- Keeps the lower, non-turning ring of a helicopter's swashplate from being dragged round, while the ring rises, falls and tilts.
- Datum: the top of a flat 2 mm plate around the mast, and the mast's axis. The plate reaches 53.5 mm out here and can be reached from below.
- The ring carries a brass roller 5.9 mm across, its axis pointing away from the mast. It spans 43 to 52 mm from the mast.
- At rest the roller is 32 mm above the plate. It travels up to 12.7 mm up or down.
- Turning links sweep out to 42 mm from the mast.
- Side force: bearing drag, taken as 10 N. Dust, rain, no lubrication.
- One each, 120 a year. Play here turns into steering error.

A roller that moves up and down but not sideways needs an upright slot. I mill it in 6 mm acetal, which runs dry against brass.

The slot is 6 mm wide, 0.1 mm more than the roller. At 49 mm from the mast that is only 0.12° of error. Both flanks are finished from one zero, so the width holds. The slot is 33 mm long and lets the roller move 13.5 mm each way, past the 12.7 mm it needs.

The plate stands from 46 to 52 mm out, clear of the turning links. Beside the slot 2.3 mm remains. The slot's upper end can sway, so one side sees about 10 x 33 / 4 = 83 N mm, or 16 MPa. The sway adds more error than the play does. With acetal at 2800 MPa and 6.1 mm⁴ a side, it is up to 10 x 33³ / (24 x 2800 x 6.1) = 0.9 mm with the roller near the top, or about 1°. That puts 1.8% of a steering input into the other axis.

Below the slot the piece widens from 10.6 to 14 mm for a steady foot. Two 1.7 mm holes, 9 mm deep, take tapping screws from under the plate.

CAD program (FreeCAD, mm):

```python
"""Swash guide, drawn lying down: y points up from the top of the plate, z away from the mast, and z = 0 is 46 mm from the mast's axis."""

import FreeCAD as App
import Part
from FreeCAD import Vector

TOWER_TOP = 372
SWASH_Z = 406
Y = Vector(0, 1, 0)
Z = Vector(0, 0, 1)


def outline(points):
    """A polygon."""
    corners = [Vector(x, y, 0) for x, y in points]
    return Part.Face(Part.makePolygon(corners + corners[:1]))


def slot(centre, length, width):
    """An upright slot with round ends."""
    r = width / 2
    low = centre - Y * (length / 2 - r)
    high = centre + Y * (length / 2 - r)
    side = Vector(r, 0, 0)
    return Part.Face(Part.Wire([
        Part.LineSegment(low + side, high + side).toShape(),
        Part.Arc(high + side, high + Y * r, high - side).toShape(),
        Part.LineSegment(high - side, low - side).toShape(),
        Part.Arc(low - side, low - Y * r, low + side).toShape(),
    ]))


TOP_PLATE_T, GUIDE_T, GUIDE_SLOT, GUIDE_SCREWS = 2, 6, 6, (-3.5, 3.5)
GUIDE_HOLES = [Part.makeCylinder(1.7 / 2, 9, Vector(x, 0, GUIDE_T / 2), Y) for x in GUIDE_SCREWS]

middle = SWASH_Z - TOWER_TOP - TOP_PLATE_T
guide = outline([(-7, 0), (7, 0), (7, 11), (5.3, 14), (5.3, middle + 19), (-5.3, middle + 19), (-5.3, 14), (-7, 11)]).extrude(Z * GUIDE_T)

# Round the upright edges, a pair at each height
for y, radius in ((11, 2), (14, 3), (middle + 19, 5)):
    edges = [e for e in guide.Edges if e.BoundBox.ZLength > GUIDE_T / 2 and abs(e.CenterOfMass.y - y) < 1e-4]
    guide = guide.makeFillet(radius, edges)

guide = guide.cut(slot(Vector(0, middle, 0), 33, GUIDE_SLOT).extrude(Z * GUIDE_T))
for hole in GUIDE_HOLES:
    guide = guide.cut(hole)

result = guide
Part.show(result)
```
